Two hold-downs keep a robot's battery on its tray and carry the power board above it; that makes 600 a year. Heights are from the tray's top face and y from the battery's centre line.

The battery is 76 mm wide and 70 high, with foam above and below that should be squeezed to 2 mm each. The tray has M4 threads at y ±53, with room to y ±65. The board is 96 mm wide, centred over the battery, lies 82 mm up and is held to each hold-down by two M3 screws at y ±27; nothing can be reached under the board once the battery is in.

The battery weighs 2.1 kg and may be thrown upward at 3 g, shared by the two. Customers change it with a hex key.

A hat-shaped strip does both jobs. Its height sets the foam's squeeze: the underside of the top is at 70 + 2 + 2 = 74 mm, so the screws can be tightened fully without crushing the battery.

It is 2 mm aluminium 5052, laser-cut 20 mm wide and bent four times, the feet first. The sides stand 1 mm off the battery. The feet reach y ±62 with 4.5 mm holes at ±53, which leaves a hex key a straight way down.

The top has 4.2 mm holes at ±27 for clinched 8 mm standoffs. They put the board at 82 and need no nut beneath.

Thrown up at 3 g, the battery pushes each strap with 31 N. As a point load on the 80 mm span: 31 × 80 / 4 / 13.3 = 47 MPa.

The part in FreeCAD (millimetres):

```python
"""Battery strap."""

import FreeCAD as App
import Part
from FreeCAD import Vector

FOAM_SET = 2
CLEAR = {3: 3.4, 4: 4.5, 5: 5.5, 6: 6.6}  # ISO 273 clearance holes
SHEET = 2
STANDOFF_D = 4.2
BATTERY = (224, 76, 70)
STRAP_W = 20
STRAP_FOOT = 62
STRAP_SCREW_Y = 53
STRAP_POST_Y = 27
STRAP_IN, STRAP_H = BATTERY[1] / 2 + 1, BATTERY[2] + 2 * FOAM_SET


def bent_section(points, thickness=SHEET):
    """The section of sheet that is bent on a radius of one thickness, along the corners of its middle line."""
    radius = 1.5 * thickness
    across = Vector(1, 0, 0)
    sides, starts, ends = [], [], []
    for offset in (-thickness / 2, thickness / 2):
        side = []
        start = points[0] + across.cross((points[1] - points[0]).normalize()) * offset
        starts.append(start)
        # every bend is square
        for before, corner, after in zip(points, points[1:], points[2:]):
            u = (corner - before).normalize()
            v = (after - corner).normalize()
            centre = corner + (v - u) * radius
            a = corner - u * radius + across.cross(u) * offset
            b = corner + v * radius + across.cross(v) * offset
            middle = centre + (corner - centre).normalize() * (a - centre).Length
            side.append(Part.LineSegment(start, a).toShape())
            side.append(Part.Arc(a, middle, b).toShape())
            start = b
        end = points[-1] + across.cross((points[-1] - points[-2]).normalize()) * offset
        side.append(Part.LineSegment(start, end).toShape())
        ends.append(end)
        sides.append(side)
    first_end = Part.LineSegment(starts[1], starts[0]).toShape()
    last_end = Part.LineSegment(ends[0], ends[1]).toShape()
    return Part.Face(Part.Wire(sides[0] + [last_end] + sides[1][::-1] + [first_end]))


def strap_line():
    side, low, high = STRAP_IN + SHEET / 2, SHEET / 2, STRAP_H + SHEET / 2
    corners = [(-STRAP_FOOT, low), (-side, low), (-side, high), (side, high), (side, low), (STRAP_FOOT, low)]
    return [Vector(-STRAP_W / 2, y, z) for y, z in corners]


strap = bent_section(strap_line()).extrude(Vector(STRAP_W, 0, 0))
holes = []
for hole_y, diameter in ((STRAP_SCREW_Y, CLEAR[4]), (STRAP_POST_Y, STANDOFF_D)):
    for y in (-hole_y, hole_y):
        holes.append(Part.makeCylinder(diameter / 2, STRAP_H + SHEET + 2, Vector(0, y, -1)))
strap = strap.cut(holes)

result = strap
Part.show(result)
```
